The tail of an underwater vehicle floods and needs lift. Three layers of buoyancy, each a pair of these parts, fill the space round its cables.

1. Each layer has 95 mm of length along the vehicle.
2. The skin's inside radius shrinks from 263 mm at the first layer to 241 mm at the end of the last. The skin slides on afterwards.
3. Four hexagon rods run through every layer, 170 mm from the axis at 45° to the vertical. They measure 21.9 mm across corners.
4. Cables and their plugs need 60 mm free either side of the vertical middle plane.
5. Each part lifts at least 3.5 kg in sea water, at depths down to 350 m.
6. Sixty are needed a year, and any part should fit any place.

One shape for all six places must suit the narrowest, so the outer radius is 232 mm throughout. That gives up some foam in the wider layers, but leaves 9 mm for the skin to slide over the last one.

The part is half a disc with its inner face 65 mm from the middle plane, so a pair leaves a channel 130 mm wide. Its ends are cut square at 212 mm.

It is routed from a slab of rigid closed-cell foam of 250 kg/m³, rated for 500 m. The volume is 5.08 litres, and the lift 5.08 × (1.025 − 0.25) = 3.9 kg.

The thickness is 94.6 mm, 0.4 mm under the room, so stacked layers never hold the frames apart. Two 22.5 mm holes slide over the rods, which keep the block in place without glue.

CAD program (CadQuery, mm):

```python
"""Foam block. z runs along the vehicle's axis, x is vertical, and y is measured from the vertical middle plane."""

import cadquery as cq

HULL_R = 267
ROD_R = 170
FOAM_R = 232
FOAM_T, FOAM_HOLE, CHANNEL_W, FOAM_PLAY = 95, 22.5, 130, 0.4  # each slab is faced this much under its room

thick = FOAM_T - FOAM_PLAY

room = (
    cq.Workplane("XY")
    .box(2 * (FOAM_R - 20), HULL_R - CHANNEL_W / 2, thick, centered=(True, False, False))
    .translate((0, CHANNEL_W / 2, 0))
)

result = (
    cq.Workplane("XY")
    .circle(FOAM_R)
    .extrude(thick)
    .intersect(room)
    .faces(">Z")
    .workplane(origin=(0, 0, 0))
    .polarArray(ROD_R, 45, 90, 2)
    .hole(FOAM_HOLE)
)
```
